A brake release lever sticks out of our machine's side wall, and nothing may knock it by accident. A hand must still reach it. Measure y along the wall from the machine's front, u up from the lever's axis, z out from the wall.

The lever is an 8 mm rod with a 20 mm ball knob that ends at z 40. At rest it stands at y 190; released, the knob's middle has moved forward to y 169. A rubber boot, 38 mm across, surrounds it at y 181.7 on the wall. M4 threads wait in the wall at y 158 and 202, u ±19.

A ball lock pin, 6 mm thick with 60 mm of grip, has to cross the lever's way along u at y 180, z 13, and hang on a lanyard. A pull of 100 N on the knob puts about 113 N on it. Outdoors, 200 a year.

The lever moves along the wall, so a channel with its sides above and below protects it and leaves both ends open for the hand. One blank of 2 mm 5052, cut by laser and bent twice, makes it.

The lock pin sets the width: 59.5 mm outside, so its 60 mm grip spans both sides with 0.5 mm to spare. Inside, nearly 18 mm remain on each side of the knob for fingers. The sides stand 43 mm high, 3 mm above the knob, and run from y 150 to 209, past the knob at both ends of its swing. Their outer corners are rounded to 8 mm.

The pin's holes are 6.2 mm. At 113 N each side bears about 5 MPa. The pin stops the lever after 3 mm of free play.

The base has a 40 mm hole, 1 mm clear round the boot, and four 4.5 mm screw holes. A 2 mm hole in the sides takes the lanyard.

The model, in build123d:

```python
"""Lever guard."""

import math
from functools import cache
from build123d import *

SHELL_W = 196
AXIS = (20, 80)
RING_AT = 61
RING_L = 43
MOTOR_AT = RING_AT + RING_L
MOTOR_L = 57
SHIELD_T = 5
SHIELD_AT = MOTOR_AT + MOTOR_L
BRAKE_AT = SHIELD_AT + SHIELD_T
YOKE_AT = BRAKE_AT + 24
RELEASE = 8
LEVER_SWING = (AXIS[0] + SHELL_W / 2) * math.tan(math.radians(RELEASE))
BOOT_AT = (YOKE_AT - LEVER_SWING / 2, AXIS[1])
BOOT_LIP = 38
GUARD_FROM, GUARD_L, GUARD_W, GUARD_H, GUARD_T, GUARD_R = 150, 59, 59.5, 43, 2, 2  # a channel that stands higher than the lever's knob
GUARD_SCREWS, GUARD_HOLE = [(y, AXIS[1] + side * 19) for y in (158, 202) for side in (-1, 1)], BOOT_LIP + 2
LOCK_PIN_AT = (YOKE_AT - 10, 13)
LOCK_PIN_D = 6
CLEAR = {3: 3.4, 4: 4.5, 5: 5.5, 6: 6.6}
GUARD_HOLES = [((h - AXIS[1], y), CLEAR[4]) for y, h in GUARD_SCREWS] + [((0, BOOT_AT[0]), GUARD_HOLE)]
GUARD_CORNER_R, LANYARD_AT = 8, (GUARD_FROM + 9, 30)
GUARD_PIN_HOLES = [(LOCK_PIN_AT, LOCK_PIN_D + 0.2), (LANYARD_AT, 2)]


@cache
def make_lever_guard():  # x runs up the wall, y is the depth and z points out
    with BuildPart() as guard:
        with BuildSketch(Plane.XZ.offset(-GUARD_FROM)):
            with Locations((0, GUARD_H)):
                RectangleRounded(GUARD_W, 2 * GUARD_H, GUARD_R + GUARD_T)
                RectangleRounded(GUARD_W - 2 * GUARD_T, 2 * (GUARD_H - GUARD_T), GUARD_R, mode=Mode.SUBTRACT)
                Rectangle(GUARD_W, GUARD_H, align=(Align.CENTER, Align.MIN), mode=Mode.SUBTRACT)
        extrude(amount=-GUARD_L)
        fillet(guard.edges().filter_by(Axis.X).group_by(Axis.Z)[-1], GUARD_CORNER_R)
        for place, d in GUARD_HOLES:
            with Locations(place):
                Hole(d / 2)
        for place, d in GUARD_PIN_HOLES:
            with Locations(Location((0, *place), (0, 90, 0))):
                Hole(d / 2)
    return guard.part


result = make_lever_guard()
```
